A circuit board carrying 230 V mains and 54 V DC lies over the earthed steel floor of a rack shelf. We need something on the floor beneath it, so that a bent pin or a loose strand cannot short to earth.

From the shelf's centre line (x) and front edge (y), in mm: the board covers x −217 to 217 and y 206.5 to 242.5, with its underside 5 above the floor. Screw heads at 54 V hang to 1.8 above the floor. Six standoffs, 4.2 across, rise at (−211.5, 226), (−124, 237.5), (−57, 237.5), (96, 237.5), (135, 237.5) and (212, 222). The floor is flat to x ±217.5 and to y 242, where it starts to bend up.

Air reaches 60 °C. It must not feed a flame or shift in the airflow. 4,000 a year.

A flame-retardant polycarbonate film, 0.5 mm thick and self-adhesive, stays put without fasteners. It leaves 1.3 mm under the lowest screw heads. It is cut on a steel-rule die, which suits a flat outline with round holes.

The sheet is 434 × 36 mm, from y 206 to 242. It stops where the floor begins to bend, because over the bend it would lift; the last 0.5 mm of the board is left uncovered for that.

The six holes are 5 mm, which gives 0.4 mm all round each standoff for laying the film by hand. The narrowest web, between a hole and the rear edge, is 2 mm, enough to peel and place without tearing. The corners are rounded to 2 mm so that they do not start to lift.

The part in CadQuery (millimetres):

```python
"""Insulating sheet."""

import cadquery as cq

PLANE_W = 434
MOUNTS = [(-211.5, 226), (-124, 237.5), (-57, 237.5), (96, 237.5), (135, 237.5), (212, 222)]
FILM_T, FILM_Y, FILM_HOLE = 0.5, (206, 242), 5

sheet = (
    cq.Workplane("XY")
    .center(0, sum(FILM_Y) / 2)
    .rect(PLANE_W, FILM_Y[1] - FILM_Y[0])
    .extrude(FILM_T)
    .edges("|Z")
    .fillet(2)
)
holes = cq.Workplane("XY").pushPoints(MOUNTS).circle(FILM_HOLE / 2).extrude(FILM_T)

result = sheet.cut(holes)
```
